Service staff inspect a stacker's drive wheel through an opening in the steel skirt at the rear, and 300 lids a year are needed to close it. From the centreline and the ground, the opening spans ±165 mm and 100 to 190 mm high in a flat skirt that runs from 50 to 255 mm; M8 threads for the lid lie at ±200 mm, at heights of 75 and 212.7 mm, and scanner cables leave the skirt through 23 mm grommets at ±105 mm, 70 mm high. A red plastic cover above leaves a notch ±227 mm wide up to 277 mm, and the lid, which meets only dust and the odd kick, must come off without unplugging a cable.

A flat 3.04 mm sheet of S235 is stiff enough for a kick, because it lies on the skirt all round and four screws hold it. It needs no bends, so the laser finishes it but for paint.

The sheet is 450 mm wide and runs from 52 to 275 mm high. That covers the screw points with 25 mm to spare at the sides, hides the skirt's top edge and leaves a 2 mm gap to the cover's notch.

The cables decide the lower edge. They come out below the opening, between the screws, so a closed rectangle would trap them. I cut a slot 250 mm wide into the bottom edge, up to 90 mm. It clears the grommets by 8.5 mm, and since it is open downward the lid lifts away over the cables. Above the slot, 10 mm of sheet still overlaps the skirt below the opening. Holes of 9 mm let the M8 screws find their threads.

CAD program (build123d, mm):

```python
"""Wheel hatch."""

from build123d import *

T3 = 3.04
T25 = 25.4
CLEAR = {3: 3.4, 4: 4.5, 5: 5.5, 6: 6.6, 8: 9, 10: 11, 12: 13.5, 16: 17.5}
X, Y, Z = Vector(1, 0, 0), Vector(0, 1, 0), Vector(0, 0, 1)
SIDES = (-1, 1)
LEG_H = 150
LEG_LOW = 50
LEG_TOP = LEG_LOW + LEG_H
SKIRT_SCREW_Y = 200
HATCH_Y, HATCH_TOP, HATCH_SLOT, SKIRT_SCREW_ZS = 225, 275, (125, 90), (LEG_TOP + T25 / 2, 75)  # the slot's half width and top


def at(origin, z=Z, x=None):
    """A place whose own z and x point the given ways."""
    z = Vector(z).normalized()
    return Plane(origin, x or (Y if abs(z.X) > 0.9 else X - z * z.X), z).location


def outline(*corners):
    """A closed outline; a corner's third number rounds it."""
    with BuildSketch() as sketch:
        Polygon(*[c[:2] for c in corners], align=None)
        for x, y, *radius in corners:
            if radius and radius[0]:
                fillet(sketch.vertices().sort_by_distance((x, y, 0))[0], radius[0])
    return sketch.sketch


def about_y(*half):
    return outline(*half, *[(-x, y, *r) for x, y, *r in half[::-1]])


def boss(d, length, way, *points, mode=Mode.ADD):
    with Locations(*[at(p, way) for p in points]):
        Cylinder(d / 2, length, align=(Align.CENTER, Align.CENTER, Align.MIN), mode=mode)


def drill(d, depth, way, *points):
    boss(d, depth, way, *points, mode=Mode.SUBTRACT)


def holes(d, t, points):
    """Holes through a plate that lies on z = 0."""
    drill(d, t, Z, *[(x, y, 0) for x, y in points])


def plate(sketch, t):
    extrude(sketch, t, dir=Z)


(slot, top), low = HATCH_SLOT, LEG_LOW + 2
with BuildPart() as part:
    plate(about_y((slot, top, 10), (slot, low, 3), (HATCH_Y, low, 3), (HATCH_Y, HATCH_TOP, 8)), T3)
    holes(CLEAR[8], T3, [(s * SKIRT_SCREW_Y, z) for s in SIDES for z in SKIRT_SCREW_ZS])

result = part.part
```
